360,000 a year of one small gear, three to a stage in a toy's two-stage planetary gearbox. It runs on a fixed 2.6 mm acetal pin, 6.75 mm from the axis, between an acetal sun and an acetal ring. Both have module 0.5 and 25 degree teeth. The sun has 9 teeth, shifted outward by 0.25 modules; the ring has 45 and is cut to suit. Plates bound it 4.6 mm apart.

In the first stage it spins at about 3,300 rpm on its pin under a very light load. In the second it turns six times slower, and each tooth contact passes up to 2.3 N. There is silicone grease, packed once for life. It is dropped onto its pin by hand and must go on either way up.

The ring has to equal the sun plus two planets: (45 − 9)/2 = 18 teeth. Since the sun's teeth are shifted out by 0.25 modules, these are shifted in by as much, which keeps the 6.75 mm centre distance. The gear comes out 9.75 mm across the tips.

It is 4 mm wide, 0.6 mm less than the room. A tooth then sees 2.3 N over 4 mm, roughly 4 MPa, so one gear serves both stages.

Sun, ring and pin are all acetal, and acetal wears when it runs on itself; PA6 gives a good pair with each of them. The bore is 2.8 mm, 0.2 mm over the pin.

Tooth tips and bore are chamfered at both ends, so it drops on either way up and finds its mesh. It's injection moulded with a pin gate on one face, which leaves the teeth free of a gate mark.

CAD program (CadQuery, mm):

```python
"""Planet."""

from math import acos, cos, degrees, pi, radians, sin, tan
import cadquery as cq

GAP = 0.2  # the bore's clearance over the pin, on the diameter
LEAD_IN = 0.4
PLANET_TEETH = 18
FINE_MODULE, FINE_ANGLE, FINE_BACKLASH, SHIFT = 0.5, 25, 0.12, 0.25  # the suns are shifted out, planets and rings in
PLANET_PIN = 2.6
PLANET_WIDTH = 4


def polar(radius, angle):
    return radius * cos(radians(angle)), radius * sin(radians(angle))


def involute(module, teeth, backlash, angle):
    """Half a tooth's thickness, in degrees, at a radius."""
    pitch = module * teeth / 2
    base, roll = pitch * cos(radians(angle)), lambda a: tan(a) - a
    return lambda radius: degrees((pi * module - backlash) / (4 * pitch) + roll(radians(angle)) - roll(acos(min(base / radius, 1))))


def toothed(teeth, flank):
    """A gear's outline from three (radius, half angle) points of a flank, root first; a tooth points along x."""
    outline = cq.Workplane("XY").moveTo(*polar(flank[0][0], -flank[0][1]))
    for k in range(teeth):
        middle, step = 360 * k / teeth, 360 / teeth
        rising, falling = [polar(r, middle - a) for r, a in flank], [polar(r, middle + a) for r, a in flank[::-1]]
        outline = (
            outline.threePointArc(*rising[1:])
            .lineTo(*falling[0])
            .threePointArc(*falling[1:])
            .lineTo(*polar(flank[0][0], middle + step - flank[0][1]))
        )
    return outline.close()


pitch = FINE_MODULE * PLANET_TEETH / 2
root = pitch - (1.25 + SHIFT) * FINE_MODULE
tip = pitch + (1 - SHIFT) * FINE_MODULE
backlash = FINE_BACKLASH + 4 * SHIFT * FINE_MODULE * tan(radians(FINE_ANGLE))
half = involute(FINE_MODULE, PLANET_TEETH, backlash, FINE_ANGLE)

bore = (PLANET_PIN + GAP) / 2
size = 0.3  # the bore's chamfers

# The turned blank: a chamfered bore, and a rim that breaks the tips of the teeth at both ends
blank = (
    cq.Workplane("XZ")
    .polyline([
        (bore + size, 0),
        (tip - LEAD_IN, 0),
        (tip + 0.1, LEAD_IN + 0.1),
        (tip + 0.1, PLANET_WIDTH - LEAD_IN - 0.1),
        (tip - LEAD_IN, PLANET_WIDTH),
        (bore + size, PLANET_WIDTH),
        (bore, PLANET_WIDTH - size),
        (bore, size),
    ])
    .close()
    .revolve(360, (0, 0, 0), (0, 1, 0))
)

result = (
    toothed(PLANET_TEETH, [(r, half(r)) for r in (root, pitch, tip)])
    .extrude(PLANET_WIDTH)
    .intersect(blank)
)
```
